- Carries both rear wheels of a 69 kg indoor robot and swings about a pivot in the middle, so that all four wheels touch the floor.
- Datum: the middle of the beam's underside.
- Pivot block below: 38.1 mm along the beam, 63.5 across, with M5 threads at ±13 along and ±20 across.
- Two wheel bearing blocks below, 63.5 across, from 180 to 234 mm out. M6 threads at 189 and 225 out, ±22 across.
- The robot's base plate lies 19.05 mm above the datum and ends 180 mm out. The pivot axis is 19.05 below the datum.
- Swing: 3 degrees each way before the beam touches the plate.
- Two rubber buffers with M6 studs stand on top, 70 mm out, and press on the plate.
- Worst load: 340 N up at each wheel, 276 to 303 mm out, with 125 N of side thrust at the floor, 96 mm down.
- 40 a year.

The gap to the base plate settles the thickness. At 3 degrees the beam rises 180 x sin 3° = 9.4 mm at the plate's edge. Of the 19.05 mm, a 9.525 mm bar leaves 9.525. The next inch size, 12.7 mm, would touch at 2 degrees.

So the beam is flat bar, 63.5 x 9.525 mm and 468 long, which matches the blocks in width and ends flush with them. It is sawn, drilled, tapped for the buffers and powder coated; no face needs milling.

The weakest section runs through the two 5.5 mm pivot holes. There the stress is (340 x 290 + 125 x 101) / 794 = 140 MPa, about 60 % of the yield of S235. The wheels rise 2 to 3 mm under that load. Aluminium of this thickness would give three times as much, which is why the beam is steel.

The model, in FreeCAD:

```python
"""Rocker beam."""

import FreeCAD as App
import Part
from FreeCAD import Vector

CLEAR = {3: 3.4, 4: 4.5, 5: 5.5, 6: 6.6, 8: 8.4}
BLOCK = 63.5
BLOCK_L = 54
BLOCK_X = 180
BLOCK_SCREW_X = 22
BLOCK_SCREW_Z = (9, 45)
BEAM_T = 9.525
PIVOT_SCREW = (13, 20)
BUFFER_X = 70
SIDES = (-1, 1)


def corners(x, y):
    return [(i * x, j * y) for i in SIDES for j in SIDES]


def bore(places, d, deep):
    """Round holes that run down each place's z, and as far up."""
    return [Part.makeCylinder(d / 2, 2 * deep, Vector(x, y, -deep)) for x, y in places]


BLOCK_SCREWS = [(side * (BLOCK_X + z), y) for side in SIDES for z in BLOCK_SCREW_Z for y in (-BLOCK_SCREW_X, BLOCK_SCREW_X)]

beam = Part.makeBox(2 * (BLOCK_X + BLOCK_L), BLOCK, BEAM_T, Vector(-(BLOCK_X + BLOCK_L), -BLOCK / 2, 0))
holes = bore(BLOCK_SCREWS, CLEAR[6], BEAM_T)
holes += bore(corners(*PIVOT_SCREW), CLEAR[5], BEAM_T)
holes += bore([(side * BUFFER_X, 0) for side in SIDES], 6, BEAM_T)

result = beam.cut(holes)
Part.show(result)
```
